- Purpose: keeps the heel of a wearer's own shoe in place on an exoskeleton's foot, so that it neither slides back nor sideways during a step.
- Datum: the ankle axis for y (backward positive), the middle of the foot for x, the tread's top for z.
- It fastens to three metal uprights, each 24 mm wide: two with inner faces at x = ±63.5, centred on y = 42, and one with its inner face at y = 101, centred on x = 0.
- Each upright has a 4.2 mm rivet hole at z = 17 and ends at z = 27.
- Shoes: up to 115 mm wide at the heel. They are put on by an assistant, and the wearer may not feel a pressure point.
- It must flex a little for different shoes, and stand daily wiping with disinfectant.
- Above z = 60 it would press on the ankle.
- Sixty are needed each year.

The part is a springy wall round the heel. Polypropylene suits it: it flexes without cracking and stands disinfectants. A 2 mm strip is cut flat with its holes and bent warm over a form, so no mould is needed.

The strip runs from one side upright round the heel to the other. Its outer faces lie on the uprights at x = ±63.5 and y = 101. That leaves 123 mm inside, enough for a 115 mm shoe. But a common heel about 75 mm wide would have 24 mm free on either side and slide sideways. So each side leg carries a pad of firm closed-cell EVA foam inside, 30 mm long and 44 mm high, with a 10 mm hole that clears the rivet's head. The pair is cut from sheet for the wearer's shoe, (123 - heel width) / 2 thick together with its fastening: 24 mm for that heel. The assistant fits it before the wearer walks. Hook-and-loop tape with an adhesive for polypropylene holds the pads, so they come off for wiping and for the next wearer. Two bends of 40 mm radius on the middle line follow a shoe's heel and give no hard corner.

It is 44 mm high and stands from z = 6 to 50: clear of the tread for cleaning, and below the ankle. Three 4.2 mm holes take the rivets, 11 mm above the lower edge. The side legs run 12 mm past their rivets, and their corners are rounded to 8 mm.

CAD program (OpenSCAD, mm):

```openscad
// Heel cup. x and y are the brief's; z = 0 is the strip's middle, 28 above the tread's top.
// RIVET_Z and HEEL_CUP_Z are heights above the ground, which lies 17 below the tread's top.

$fn = 192;

FOOT_HALF = 55.5;
HEEL_Y = 93;
TAB_Y = 42;  // instep
TAB_X = 63.5;
RIVET_Z = 34;
STRAP_T = 2;

LEG_Y = TAB_Y - 12;  // the legs' free ends
HEEL_LEG = HEEL_Y - FOOT_HALF + TAB_X - 41 - LEG_Y;  // each leg carries a foam pad inside, cut for the wearer's shoe
HEEL_CUP_Z = 45;
BEND_R = 40;  // on the strip's middle line
BEND_X = TAB_X - 41;
BEND_Y = LEG_Y + HEEL_LEG;
WIDTH = 44;
CORNER = 8;
RIVET_D = 4.2;
eps = 0.5;

// Everything inside a U of bend radius r, its legs open downwards to y
module u_area(r, y) {
    hull()
        for (side = [-1, 1]) {
            translate([side * BEND_X, BEND_Y]) circle(r);
            translate([side * (BEND_X + r / 2) - r / 2, y]) square([r, BEND_Y - y]);
        }
}

module section() {
    difference() {
        u_area(BEND_R + STRAP_T / 2, LEG_Y - eps);
        u_area(BEND_R - STRAP_T / 2, LEG_Y - 2 * eps);
    }
}

// The strip seen from the side, x along the legs, with the free ends' corners rounded
module side_profile() {
    hull() {
        for (side = [-1, 1])
            translate([LEG_Y + CORNER, side * (WIDTH / 2 - CORNER)]) circle(CORNER);
        translate([BEND_Y, -WIDTH / 2]) square([BEND_R + STRAP_T, WIDTH]);
    }
}

difference() {
    intersection() {
        linear_extrude(WIDTH + 2 * eps, center = true) section();
        rotate([90, 0, 90])
            linear_extrude(2 * TAB_X + 2 * eps, center = true) side_profile();
    }

    // rivet holes in both legs
    translate([0, TAB_Y, RIVET_Z - HEEL_CUP_Z])
        rotate([0, 90, 0])
            cylinder(d = RIVET_D, h = 2 * TAB_X + 2 * eps, center = true);

    // rivet hole at the heel
    translate([0, BEND_Y + BEND_R, RIVET_Z - HEEL_CUP_Z])
        rotate([90, 0, 0])
            cylinder(d = RIVET_D, h = STRAP_T + 2 * eps, center = true);
}
```
